- Keeps a rubber track belt from walking inward off its toothed wheel on a tracked robot.
- Datum: the wheel's axis and its inner face, z = 0, with z into the wheel.
- Wheel: acetal, 30 mm wide. The rim runs from radius 57 to 65.3 and is cut by 21 half-round tooth gaps, 10 mm across, centred on radius 65.3, the first at 0°.
- Belt: lies on radius 65.3, its back on radius 69. Its edge runs at z = 1.
- A fixed hull wall stands at z = -4, out to radius 55.5 and on toward the robot's middle.
- The belt pushes sideways with up to 100 N when the robot turns on the spot.
- Wet, with grit.
- 24 a year.

The belt needs a low, stiff edge beside the wheel that never touches the ground. A flat ring does this, laser-cut from 2.5 mm aluminium 5052-H32, with no tool to pay for. It leaves 1.5 mm to the hull wall.

The outside is 137 mm across. That stands 3.2 mm above the wheel's land and stays 0.5 mm below the belt's back. The belt pushes the ring away from the wheel, so it bends over its screws. If all 100 N bear on 20 mm of the edge, 7.5 mm out from a screw with a 6.7 mm seat, bending is 100 x 7.5 / (13.3 x 2.5²/6) = 54 MPa, well below this alloy's yield.

The rim is solid only between its tooth gaps, so the screws must go there. Seven countersunk M3 holes on a 122 mm circle start at 8.57°, the middle of a tooth, and use every third tooth. The heads lie flush. The bore is 110 mm.

The part in CadQuery (millimetres):

```python
"""Wheel flange."""

import cadquery as cq

TRACK_TEETH = 21
FLANGE_R, FLANGE_T, FLANGE_PCD = (55, 68.5), 2.5, 122       # the ring that guides the main belt's inner edge
CLEAR = {2: 2.4, 2.5: 2.9, 2.9: 3.4, 3: 3.4, 3.5: 4, 4: 4.5, 5: 5.5, 6: 6.6}

# seen from below, so angles run the other way
underside = cq.Workplane(cq.Plane(origin=(0, 0, -FLANGE_T), xDir=(1, 0, 0), normal=(0, 0, -1)))

flange = (
    cq.Workplane("XY")
    .circle(FLANGE_R[1])
    .circle(FLANGE_R[0])
    .extrude(-FLANGE_T)
    .copyWorkplane(underside)
    .polarArray(FLANGE_PCD / 2, -180 / TRACK_TEETH, 360, TRACK_TEETH // 3)  # in every third tooth
    .cskHole(CLEAR[3], 2 * 1.12 * 3, 90)  # clearance hole and seat for an ISO 10642 head
)

result = flange
```
